- A robot's column ends its swing against a fixed steel finger. This piece softens slow contacts, so that metal doesn't knock on metal.
- It goes on the finger's straight tip: 11 mm wide, 19.05 mm thick, 14 mm long. Behind that the finger widens.
- The cast aluminium lug that strikes comes from either side. At the end of normal travel its face is 9.2 mm from the finger's centre line, and the buffer mustn't touch it there.
- The turning column passes 3 mm in front of the tip, all the way round. Two M12 screws, set in threadlocker and tightened to 100 N m, hold the finger; without them it comes off away from the column.
- It must stay on without glue or screws, and be changed by hand.
- Oil, grit and coolant mist.
- In a full-speed overrun it may be destroyed.
- 150 a year.

A closed sleeve grips the tip by itself and covers both sides that can be struck. Its window is 10.4 × 18.45 mm, 0.6 mm under the steel each way, so it is stretched on and stays by friction.

The wall is 2.8 mm all round, which makes the free sleeve 16 mm wide. Stretched on, it reaches a little over 8 mm to each side of the centre line, and leaves about 1 mm to the lug at the end of normal travel.

It is 14 mm long, as long as the straight tip. The front stays flush and keeps its 3 mm to the column, and the widening finger behind stops it from sliding back.

It can't be changed with the finger in place: the sleeve needs 14 mm to come off the tip, and the column leaves 3 mm. With the robot switched off, the finger's two M12 screws are taken out and the finger is drawn away from the column. Then the old sleeve is pulled off and the new one pushed on by hand, and the screws get fresh threadlocker and are tightened to 100 N m again before the robot runs.

NBR stands oil and mist. The section is the same along its length, so the sleeve is cut from 14 mm sheet and needs no mould.

CAD program (build123d, mm):

```python
"""Finger buffer."""

import math
from typing import NamedTuple
from build123d import *

UPPER_ARM = 340
X = Vector(1, 0, 0)
Z = Vector(0, 0, 1)
LEAD_IN = 0.6
PITCH = {3: 0.5, 4: 0.7, 5: 0.8, 6: 1, 8: 1.25, 10: 1.5, 12: 1.75}
TAP_DRILL = {3: 2.5, 4: 3.3, 5: 4.2, 6: 5, 8: 6.8, 10: 8.5, 12: 10.2}
CLEARANCE = {3: 3.4, 4: 4.5, 5: 5.5, 6: 6.6, 8: 9, 10: 11, 12: 13.5}


class Plug(NamedTuple):
    high: float
    wide: float
    long: float
    spacing: float
    station: float  # its middle, from the motor's rear
    lead: float  # its cable's middle, over the motor's side


class Motor(NamedTuple):
    frame: float
    length: float
    flange: float
    spigot: float
    circle: float
    screw: int
    shaft: int
    shaft_length: float
    cap: float
    torque: float  # rated, N m; three times as much at peak
    grams: int
    plug: Plug


SMALL_PLUG = Plug(12, 13, 24, 14, 63, 4)
MOTOR_600 = Motor(60, 138, 7, 50, 70, 4, 14, 30, 48, 1.91, 2000, SMALL_PLUG)
PLATE_SIZE = (198, 120)
PLATE_THICK = 4.76
PLATE_SCREWS = [(x, y) for x in (-93, -31, 31, 93) for y in (-54, 54)]
CONNECTORS = {"Signal": ((-69, 0), 90, 93), "Power": ((36, -27), 0, 113)}
BOARD_AT = (20, 21)
BOARD_HOLES = (122, 24)
CELL_AT = (34, 6)
CELL_WINDOW, BATTERY_LID, BATTERY_LID_HOLES = (54, 23), (132, 46), (90, 35)
EARTH_AT = (-33, -27)
BOTTOM_R = 153
BOTTOM_THICK = 1.9
BOTTOM_BOLTS = (292, 8, 4)
FINGER = (27, 151, 250, 19.05)
FINGER_BOLT = (84, 164)
FINGER_TIP, FINGER_RUBBER = (11, 14), 2.5  # width and length of its straight tip, which wears a rubber sleeve
BRACKET_THICK = 3.04
ARM_COVER = 3.04
ARM_COVER_OUTLINE, ARM_COVER_HOLES = (100, 150, 10), (84, 134)  # in the middle of the arm, between the ducts
ARM_SCREWS = [(a * ARM_COVER_HOLES[0] / 2, (UPPER_ARM + b * ARM_COVER_HOLES[1]) / 2) for a in (-1, 1) for b in (-1, 0, 1)]
DUCT_LID = 3.04
J2_DUCT, J3_DUCT = (185, -64), (140, 140)  # from the joint to the leg: length, angle
DUCT_HEAD_R = 86
DUCT_END_R = 50
BELT_LID = (-125, 169, 54, 72)
BELT_LID_SCREWS = [(0, -29), (0, 29)]
COUPLER_SCREWS = [(-60, 38), (60, 38)]
COUPLER_PITCH = 26
COUPLER_THREAD = 16
MOTOR_PLATE, PLATE_SLOTS, SLOT_TRAVEL = 4.76, [(x, y) for x in (-20, 2) for y in (-40, 40)], 8
MOTOR_PLATE_OUTLINE = [(-23, -40, 9), (5, -40, 9), (24, -24, 6), (24, 24, 6), (5, 40, 9), (-23, 40, 9)]  # its nose ends flush with the motor's flange, and leaves room to tension the J5 belt
LID_SIZE = (128, 68)
LID_THICK = 3.04
WRIST_LID_SCREWS = [(x, y) for x in (-54, 29) for y in (-27, 27)]


def frame(origin, z_dir, x_dir=X):
    return Plane(origin=origin, x_dir=x_dir, z_dir=z_dir)


def on(plane, points, z=0):
    return [plane.from_local_coords((x, y, z)) for x, y in points]


def polar(radius, angle):
    return radius * math.cos(math.radians(angle)), radius * math.sin(math.radians(angle))


def bolt_circle(circle, count, thread=None):
    """Holes that straddle the x axis."""
    return [polar(circle / 2, (k + 0.5) * 360 / count) for k in range(count)]


def corners(width, height, at=(0, 0)):
    return [(at[0] + a * width / 2, at[1] + b * height / 2) for a, b in ((-1, -1), (1, -1), (1, 1), (-1, 1))]


def rounded(width, height, radius, at=(0, 0)):
    return [(x, y, radius) for x, y in corners(width - 2 * radius, height - 2 * radius, at)]


def contour(circles, inset=0):
    """The outline that a belt takes round the circles, moved inward by inset."""
    wheels = [(Vector(x, y), r - inset) for x, y, r in circles]
    if len(wheels) == 1:
        return Wire.make_circle(wheels[0][1], Plane(wheels[0][0]))
    spans = list(zip(wheels, wheels[1:] + wheels[:1]))
    normals = [math.degrees(math.atan2((q - p).Y, (q - p).X) - math.acos((r - s) / (q - p).length)) for (p, r), (q, s) in spans]
    edges = []
    for k, ((p, r), (q, s)) in enumerate(spans):
        come, go = normals[k - 1], normals[k]
        sweep = (go - come) % 360 if r > 0 else -((come - go) % 360)
        if 1e-6 < abs(sweep) < 359.999:
            edges.append(Edge.make_three_point_arc(*(p + Vector(polar(r, come + sweep * t)) for t in (0, 0.5, 1))))
        edges.append(Edge.make_line(p + Vector(polar(r, go)), q + Vector(polar(s, go))))
    return Wire(edges)


def lathe(points, plane=Plane.XY):
    """A body of revolution about the plane's z, from (radius, z)."""
    return plane * Solid.revolve(Face(Wire.make_polygon([(r, 0, z) for r, z, *_ in points])), 360, Axis.Z)


class Cut(NamedTuple):
    """One machined feature. axis points out of the work, toward the spindle."""
    kind: str
    name: str
    at: list
    axis: Vector
    size: object
    depth: float
    more: object = None


def drilled(name, at, axis, d, depth):
    return Cut("drill", name, at, axis, d, depth)


def reamed(name, at, axis, d, depth):
    return Cut("ream", name, at, axis, d, depth)


def tapped(name, at, axis, thread, depth):
    return Cut("tap", name, at, axis, thread, depth)


def pilot_of(cut):
    """Diameter and full depth of the drill that makes or opens a hole."""
    if cut.kind == "tap":
        return TAP_DRILL[cut.size], cut.depth + 2 * PITCH[cut.size]
    return (round(cut.size - 0.2, 1), cut.depth + 1) if cut.kind == "ream" else (cut.size, cut.depth)


POINT, JIG_POINT = (math.tan(math.radians(90 - angle / 2)) for angle in (140, 118))  # height of a drill's point, by its radius: on the mill and on the drill press


def cutter(cut):
    """The room that a machined feature takes, as solids."""
    if cut.kind == "face":
        return [Solid.extrude(cut.more * Face(contour(rounded(*cut.size))), cut.axis * cut.depth)]
    r = cut.size / 2
    if cut.kind == "notch":
        return [Solid.extrude(frame(cut.at[0], cut.axis, cut.more) * Face(contour([(0, 0, r), (cut.size, 0, r)])), -cut.axis * cut.depth)]
    if cut.kind == "step":
        section = [(r, -cut.depth), (cut.more / 2, -cut.depth), (cut.more / 2, 0), (r, 0)]
    elif cut.kind == "spot":
        section = [(0, 0), (r, 0), (r, cut.depth), (0, cut.depth)]
    elif cut.kind in ("bore", "back"):
        section = [(0, -cut.depth), (r, -cut.depth), (r, 0), (0, 0)]
    elif cut.kind == "entry":
        section = [(0, 0), (r + cut.depth, 0), (r, cut.depth), (0, cut.depth)]
    elif cut.kind == "seat":
        section = [(0, -cut.depth), (r, -cut.depth), (r, -LEAD_IN), (r + LEAD_IN, 0), (0, 0)]
    else:
        d, depth = pilot_of(cut)
        step = [(d / 2, -cut.depth), (r, -cut.depth)] if cut.kind != "drill" else []
        section = [(0, -depth - d / 2 * (cut.more or POINT)), (d / 2, -depth), *step, (r, 0), (0, 0)]
    return [lathe(section, Plane(origin=p, z_dir=cut.axis)) for p in cut.at]


def machine(cuts):
    """Takes the features from the part that is being built."""
    for cut in cuts:
        if cut.kind == "face":
            add(cutter(cut), mode=Mode.SUBTRACT)
    for kinds in (("bore", "seat", "step", "back"), ("spot", "notch", "entry"), ("drill", "ream", "tap")):
        if rooms := [room for cut in cuts if cut.kind in kinds for room in cutter(cut)]:
            add(rooms, mode=Mode.SUBTRACT)


FINGER_BOLTS = [(s * FINGER_BOLT[0], FINGER_BOLT[1]) for s in (-1, 1)]
BOARD_SCREWS = [*corners(*BOARD_HOLES)[:2], (0, BOARD_HOLES[1] / 2)]
STANDOFFS = [(BOARD_AT[0] + x, BOARD_AT[1] + y) for x, y in BOARD_SCREWS]
HATCH = (BOARD_AT[0], BOARD_AT[1] + CELL_AT[1])
BATTERY_LID_SCREWS = corners(*BATTERY_LID_HOLES, HATCH)
LID_INSET = 6


def duct_outline(duct):
    return [(0, 0, DUCT_HEAD_R), (duct[0], 0, DUCT_END_R)]


def lid_screws(duct):
    """Round the drum, a third of the way along each flank, and round the leg."""
    flank = math.degrees(math.acos((DUCT_HEAD_R - DUCT_END_R) / duct[0]))
    head, end = (lambda a: Vector(polar(DUCT_HEAD_R - LID_INSET, a))), (lambda a: X * duct[0] + Vector(polar(DUCT_END_R - LID_INSET, a)))
    half = [head(120), head(flank) * 0.65 + end(flank) * 0.35, end(40)]
    return [(LID_INSET - DUCT_HEAD_R, 0), *((p.X, s * p.Y) for p in half for s in (-1, 1))]


class Blank(NamedTuple):
    thickness: float
    outline: list
    windows: list = []  # outlines
    holes: list = []  # (points, diameter)
    cuts: list = []


PLATE_TOP = Plane.XY.offset(PLATE_THICK)


def connector_holes(length):
    return length - 10, 32


def connector_cutout(length):
    return length - 27, 35


CONNECTOR_SCREWS = [p for at, turn, length in CONNECTORS.values() for p in corners(*connector_holes(length)[::-1 if turn else 1], at)]
CONNECTOR_WINDOWS = [rounded(*connector_cutout(length)[::-1 if turn else 1], 2, at) for at, turn, length in CONNECTORS.values()]
CELL_WINDOWS = [rounded(*CELL_WINDOW, 3, (HATCH[0] + s * CELL_AT[0], HATCH[1])) for s in (-1, 1)]
COUPLERS = corners(COUPLER_PITCH, COUPLER_PITCH)
FINGER_HALF = [(FINGER_TIP[0] / 2 - 2, FINGER[1] + 2, 2), (FINGER_TIP[0] / 2 + 20, FINGER[1] + FINGER_TIP[1], -20), (FINGER[0] / 2 + 12, FINGER[2] - 12, -12),
               (FINGER_BOLT[0] - 27, FINGER[2] - 12, -12), (*FINGER_BOLT, 15), (FINGER_BOLT[0] - 5, FINGER[2] + 8, 20)]
STANDOFF_HOLE, PLATE_OUTLINE, WRIST_LID_OUTLINE = {3: 4.2, 4: 7.1}, rounded(*PLATE_SIZE, 5), rounded(*LID_SIZE, 8)
BLANKS = {
    "Arm cover": Blank(ARM_COVER, rounded(*ARM_COVER_OUTLINE, (0, UPPER_ARM / 2)), [], [(ARM_SCREWS, CLEARANCE[4])]),
    "Bottom cover": Blank(BOTTOM_THICK, [(0, 0, BOTTOM_R)], [], [(bolt_circle(*BOTTOM_BOLTS), CLEARANCE[4])]),
    "Duct lid": Blank(DUCT_LID, duct_outline(J2_DUCT), [], [(lid_screws(J2_DUCT), CLEARANCE[4])]),
    "Elbow duct lid": Blank(DUCT_LID, duct_outline(J3_DUCT), [], [(lid_screws(J3_DUCT), CLEARANCE[4])]),
    "Battery lid": Blank(LID_THICK, rounded(*BATTERY_LID, 4, HATCH), [], [(BATTERY_LID_SCREWS, CLEARANCE[4])]),
    "Wrist lid": Blank(LID_THICK, WRIST_LID_OUTLINE, [], [(WRIST_LID_SCREWS, CLEARANCE[4])]),
    "Belt lid": Blank(LID_THICK, rounded(*BELT_LID[2:], 8), [], [(BELT_LID_SCREWS, CLEARANCE[4])]),
    "Coupler plate": Blank(BRACKET_THICK, [(-14, -14, 12), (14, -14, 12), (30, 27, -4), (*COUPLER_SCREWS[1], 6), (0, 140, -100), (*COUPLER_SCREWS[0], 6), (-30, 27, -4)], [],
                           [(COUPLER_SCREWS, CLEARANCE[5]), (COUPLERS, COUPLER_THREAD + 0.3)]),
    "Stop finger": Blank(FINGER[3], FINGER_HALF + [(-x, y, r) for x, y, r in FINGER_HALF[::-1]], [], [], [
        drilled("screw holes", on(Plane.XY, FINGER_BOLTS, FINGER[3]), Z, CLEARANCE[12], FINGER[3] + 3)]),
    "Finger buffer": Blank(FINGER_TIP[1], rounded(FINGER_TIP[0] + 2 * FINGER_RUBBER, FINGER[3] + 2 * FINGER_RUBBER, 2), [rounded(FINGER_TIP[0] - 0.6, FINGER[3] - 0.6, 0.5)]),
    "Connector plate": Blank(PLATE_THICK, PLATE_OUTLINE, CONNECTOR_WINDOWS + CELL_WINDOWS, [(PLATE_SCREWS, CLEARANCE[4])], [
        tapped("connector and lid screws", on(PLATE_TOP, CONNECTOR_SCREWS + BATTERY_LID_SCREWS), Z, 4, 7),
        reamed("earth standoff", on(PLATE_TOP, [EARTH_AT]), Z, STANDOFF_HOLE[4], 6),
        reamed("standoffs", on(PLATE_TOP, STANDOFFS), Z, STANDOFF_HOLE[3], 6)]),
    "Motor plate": Blank(MOTOR_PLATE, MOTOR_PLATE_OUTLINE, [[(x - SLOT_TRAVEL / 2, y, CLEARANCE[5] / 2), (x + SLOT_TRAVEL / 2, y, CLEARANCE[5] / 2)] for x, y in PLATE_SLOTS], [([(0, 0)], MOTOR_600.spigot + 0.4)], [
        tapped("motor screws", on(Plane.XY, bolt_circle(MOTOR_600.circle, 4), MOTOR_PLATE), Z, MOTOR_600.screw, 7)]),
}
blank = BLANKS["Finger buffer"]

with BuildPart() as piece:
    with BuildSketch():
        add(Face(contour(blank.outline), [contour(w) for w in blank.windows]))
        for points, d in blank.holes:
            with Locations(*points):
                Circle(d / 2, mode=Mode.SUBTRACT)
    extrude(amount=blank.thickness)
    machine(blank.cuts)

result = piece.part
```
